Under a conveyor's outlet hood, which is open below, a shaft turns two chain wheels. Hands must not reach them from underneath. Datum: x from the cabinet wall, y from the gearmotor's mounting face to the rear, z from the shaft's axis at x = 185.

- Lowest drive parts: z = −34. The shaft ends at y = 502.
- The gearmotor fills x = 53 to 230 in front of y = 0.
- The chains rise to wheels at x = 415, z = 76.5; their underside runs 23 mm below the line of centres.
- Parts under the boards hang down to z = 18.
- The hood's lower edge is at z = 27. The inner faces of its front and rear walls are at y = −96.5 and 620.5. The inner face of its end is at x = 411.5, with M5 screws at z = 38, y = −21.5 and 587.5.
- The wall has M5 threads at z = −117, y = 102 and 502, a screw head at y = 272, z = −77, and a 23 mm cable gland at y = 12, z = −120.
- 120 a year.

Hands come from below, so the guard is a trough that follows the drive. It is folded from 1.5 mm DC01, with two angles of the same sheet welded on, and painted.

The floor lies at z = −42, 8 mm under the lowest drive parts. At x = 240 it climbs at 40 degrees to a shelf at z = 7. The chains pass about 6 mm above the shelf's near edge, and parts under the boards clear it by 11 mm. The rear wall rises to z = 25, 2 mm under the hood's edge. In front, a short wall of the same height closes the gap between cabinet and gearmotor to 6 mm, and a 5 mm lip leaves 3 mm under the gearmotor.

A flange turned down against the cabinet takes the two wall screws. It starts at y = 34, clear of the gland, and a 14 mm hole passes over the screw head. The shelf would otherwise hang free 410 mm from the wall, so two ears with M5 clinch nuts hold it to the hood's end.

The hood is wider than the trough. Plain walls would leave 45 mm open behind it and 87 mm in front, and the ramp would have no sides, so a hand could still come up to the shaft and the chains. Both walls therefore turn outward at the top and run under the hood's edge. Beside ramp and shelf, an angle on each side does the same: its upright leg is welded to the ramp's edge, its flat leg to the side of the shelf that carries the ear. Pushed from below, these flanges bear on the hood's edge after 2 mm, so they need no screws in it. No gap from them to cabinet, gearmotor or hood exceeds 6 mm. Between the gearmotor and the hood's front wall 8.5 mm stay open, but the nearest chain is over 120 mm behind that slot, and ISO 13857 asks for 80 mm.

The motor's 10 mm cable comes up through the front angle at x = 273, y = −58, in a 14 mm hole with a rubber grommet. So the guard goes in before the motor is wired and the hood is hung: from the outlet end, 75 mm low to pass under the gearmotor's cable gland. For the last 40 mm it runs only 62 mm low, which leaves 3 mm under the gearmotor and 3 mm over the gland in the wall. It stops 4 mm off the wall, rises, and is pushed home over the screw head.

The model, in CadQuery:

```python
"""Shaft guard. A trough under the drive shaft and its sprockets. Its ramp follows the chains up to a shelf, 90 under the board, that is screwed to the hood's end.
Its walls turn out under the hood's edge, and an angle welded on each side closes the hood beside ramp and shelf.
Seen from above. Origin on the cabinet's wall, at the middle of the floor's upper face: y = 283, z = -42 from the brief's datum.
GUARD_Y, GUARD_Z and the other places are the machine's own: 228 more in y and 802 more in z than the brief's"""

import math
import cadquery as cq

BOTH = (-1, 1)
CLEAR = {3: 3.4, 4: 4.5, 5: 5.5, 6: 6.6, 8: 9}  # ISO 273 medium
CLINCH_HOLE = {4: 5.4, 5: 6.4}
SEAM_Z = 745
DEPTH = 1000
MID_Y = DEPTH / 2
SHEET = 1.5
BEND_R = 1.5
SETBACK = SHEET + BEND_R  # from the outside of a flange to the start of its bend
MEMBER = 40
SEAM_ROW = SEAM_Z - MEMBER / 2
OUTFEED = dict(reach=413, bottom=829, top=1137, run=45, rise=45)
GUARD_Y, GUARD_REACH, GUARD_Z, GUARD_SCREWS = (222, 800), 240, 760, [(330, 685), (730, 685)]
GUARD_RAMP, GUARD_WALL, GUARD_FRONT, GUARD_MOUNT_Y = (75, 40), 62.5, 47, 262  # ramp: length, slope
GUARD_SHELF = 110
GUARD_EAR = 22
GUARD_EAR_Z = 840
GUARD_EAR_YS = (GUARD_Y[0] - BEND_R - SETBACK - GUARD_EAR / 2, GUARD_Y[1] + BEND_R + SETBACK + GUARD_EAR / 2)
HOOD_FRONT, HOOD_DEPTH = 130, 720
HOOD_BEYOND = (GUARD_Y[0] - HOOD_FRONT, HOOD_FRONT + HOOD_DEPTH - GUARD_Y[1])  # from the trough's front and rear edge to the hood's outer faces
GUARD_LIP = 3.5
GUARD_CABLE = (273, 170, 14)  # the geared motor's cable: x, y, hole for its grommet
LAP = 2 * SETBACK  # a leg that runs back into the sheet it is bent from


def angle(heel, a, b, width):
    """A sheet bent square. heel: the sharp outer corner, at the middle of the width; a, b: the legs from there, as vectors."""
    a, b = cq.Vector(*a), cq.Vector(*b)
    return (
        cq.Workplane(cq.Plane(heel, a, a.cross(b)))
        .moveTo(a.Length, 0)
        .lineTo(SETBACK, 0)
        .tangentArcPoint((-SETBACK, SETBACK))
        .lineTo(0, b.Length)
        .lineTo(SHEET, b.Length)
        .lineTo(SHEET, SETBACK)
        .tangentArcPoint((BEND_R, -BEND_R))
        .lineTo(a.Length, SHEET)
        .close()
        .extrude(width / 2, both=True)
    )


length, mount, (ramp, slope) = GUARD_Y[1] - GUARD_Y[0], GUARD_Y[1] - GUARD_MOUNT_Y - SETBACK, GUARD_RAMP
ear_x, ear_z = OUTFEED["reach"] - SHEET, GUARD_EAR_Z - GUARD_Z
mid_y = sum(GUARD_Y) / 2
run, rise = math.sin(math.radians(slope)), 1 - math.cos(math.radians(slope))  # of a bend with radius 1

# floor, ramp and shelf
guard = (
    cq.Workplane("XZ")
    .moveTo(SETBACK, 0)
    .lineTo(GUARD_REACH, 0)
    .tangentArcPoint((BEND_R * run, BEND_R * rise))
    .polarLine(ramp, slope)
    .tangentArcPoint((SETBACK * run, SETBACK * rise))
    .line(GUARD_SHELF, 0)
    .line(0, -SHEET)
    .line(-GUARD_SHELF, 0)
    .tangentArcPoint((-BEND_R * run, -BEND_R * rise))
    .polarLine(ramp, slope + 180)
    .tangentArcPoint((-SETBACK * run, -SETBACK * rise))
    .lineTo(SETBACK, -SHEET)
    .close()
    .extrude(length / 2, both=True)
)

# the shelf's sides and their ears
shelf_x = GUARD_REACH + (BEND_R + SETBACK) * run + ramp * math.cos(math.radians(slope))
shelf_z = (BEND_R + SETBACK) * rise + ramp * math.sin(math.radians(slope))
x0, x1 = shelf_x + SETBACK, ear_x - SETBACK
inner, outer = length / 2 + BEND_R, length / 2 + SETBACK  # the faces of a wall
for s in BOTH:
    side_height = ear_z + GUARD_EAR / 2 - shelf_z + SHEET
    guard = guard.union(
        angle(((x0 + x1) / 2, s * outer, shelf_z - SHEET), (0, -s * LAP, 0), (0, 0, side_height), x1 - x0)
    ).union(
        angle((ear_x, s * inner, ear_z), (-LAP, 0, 0), (0, s * (GUARD_EAR + SETBACK), 0), GUARD_EAR)
    )

# the trough's walls
rear_w, front_w, top = GUARD_REACH - 4 * SETBACK, GUARD_FRONT - 2 * SETBACK, GUARD_WALL + BEND_R + SETBACK  # top: 2 under the hood's edge
for s, x, width, beyond in (
    (1, GUARD_REACH / 2, rear_w, HOOD_BEYOND[1]),
    (-1, SETBACK + GUARD_FRONT / 2, front_w, HOOD_BEYOND[0]),  # beside the geared motor
):
    guard = guard.union(
        angle((x, s * outer, -SHEET), (0, -s * LAP, 0), (0, 0, GUARD_WALL + SETBACK), width)
    ).union(
        angle((x, s * inner, top), (0, 0, -LAP), (0, s * (beyond - BEND_R), 0), width)
    )
guard = guard.union(
    angle(
        ((GUARD_FRONT + GUARD_REACH) / 2 - SETBACK, -outer, -SHEET),
        (0, LAP, 0),
        (0, 0, GUARD_LIP + SETBACK),
        GUARD_REACH - GUARD_FRONT - 2 * SETBACK,
    )
)  # under the geared motor

a, b = GUARD_REACH - 2 * SETBACK + 1, x0 - 1
for s, beyond in zip(BOTH, HOOD_BEYOND):  # the angles, welded to the ramp's edge and the shelf's side
    guard = guard.union(
        angle(((a + b) / 2, s * length / 2, top), (0, 0, -top - SHEET), (0, s * beyond, 0), b - a)
    ).union(
        cq.Workplane("XY")
        .box(ear_x - b, beyond - SETBACK, SHEET)
        .translate(((b + ear_x) / 2, s * (length + SETBACK + beyond) / 2, top - SHEET / 2))
    )

# the flange on the cabinet's wall
guard = guard.union(
    angle(
        (0, (length - mount) / 2 - SETBACK, 0),
        (LAP, 0, 0),
        (0, 0, -(GUARD_Z - GUARD_SCREWS[0][1] + 12)),
        mount,
    )
)

# holes
guard = (
    guard.cut(
        cq.Workplane("YZ", origin=(ear_x, 0, ear_z))
        .pushPoints([(y - mid_y, 0) for y in GUARD_EAR_YS])
        .circle(CLINCH_HOLE[5] / 2)
        .extrude(-SHEET)
    )
    .cut(
        cq.Workplane("XY", origin=(GUARD_CABLE[0], GUARD_CABLE[1] - mid_y, top))
        .circle(GUARD_CABLE[2] / 2)
        .extrude(-SHEET)
    )
    .cut(
        cq.Workplane("YZ")
        .pushPoints([(y - mid_y, z - GUARD_Z) for y, z in GUARD_SCREWS])
        .circle(CLEAR[5] / 2)
        .extrude(SHEET)
    )
    .cut(
        cq.Workplane("YZ")
        .center(MID_Y - mid_y, SEAM_ROW - GUARD_Z)
        .circle(14 / 2)
        .extrude(SHEET)
    )  # over the panel's screw
)

result = guard
```
